- Carries oil between two neighbouring hose sockets in a welded pipe ring on a rock grapple.
- Datum: the flat of one socket. The next socket's flat faces it squarely, 189.7 mm away.
- Each flat is 45 mm wide and has an oil way of 20 mm in its middle, 36 mm above the hub's deck.
- A column's wall stands 32.8 mm from the line between the oil ways.
- Pressure: 350 bar in service with frequent surges, 525 bar in the bench test. Flow: up to 75 L/min.
- The joints must stay tight for the grapple's life; they cannot be reached once the hub is finished.
- 160 a year, outdoors in salt water.

Joints that nobody can reach later should have no seals, so the pipe is welded to both sockets. It is hydraulic tube of S355, 35 mm outside with a 5 mm wall, cut and faced to 189.7 mm to fit between the flats.

At 350 bar the bore sees 108 MPa, and 162 MPa in the test. The 25 mm bore keeps 75 L/min at 2.5 m/s and covers the sockets' 20 mm oil ways with 2.5 mm to spare all round. On a 45 mm flat, the 35 mm tube leaves 5 mm at each side for the weld.

Both ends are turned with a 4 mm bevel at 45°. It leaves a 1 mm land at the bore, which the TIG root run must melt, so that the weld goes through the whole wall and not only round its outside. An unmelted land, like a plain square end, would leave a crack-like gap at the root, which pressure surges would work on.

CAD program (FreeCAD, mm):

```python
"""Inner pipe."""

import math
import FreeCAD as App
import Part
from FreeCAD import Vector

TINES = 5
TINE_PITCH = 360 / TINES
RING_R = {"inner": 192, "outer": 255}
PIPE_D = 35
PIPE_WALL = 5
PIPE_BEVEL = 4  # at both ends, for a weld through the whole wall
SOCKET_FLAT = 18
TEE_W = 50


def ring_side(ring):
    return 2 * RING_R[ring] * math.sin(math.radians(TINE_PITCH / 2))


def pipe_length(ring, half=False):
    between = ring_side(ring) - 2 * SOCKET_FLAT
    return math.floor(10 * ((between - TEE_W) / 2 if half else between)) / 10


def section(points):
    """The half section (radius, z) of a round piece, ready to revolve about Z."""
    corners = [Vector(r, 0, z) for r, z in points]
    return Part.Face(Part.makePolygon(corners + corners[:1]))


PIPE_BORE = PIPE_D - 2 * PIPE_WALL


def pipe_section(ring, half=False):
    length, bore, r = pipe_length(ring, half), PIPE_BORE / 2, PIPE_D / 2
    return [(bore, 0), (r - PIPE_BEVEL, 0), (r, PIPE_BEVEL), (r, length - PIPE_BEVEL), (r - PIPE_BEVEL, length), (bore, length)]


ring = "inner"
half = False

pipe = section(pipe_section(ring, half)).revolve(Vector(0, 0, 0), Vector(0, 0, 1), 360)

result = pipe
Part.show(result)
```
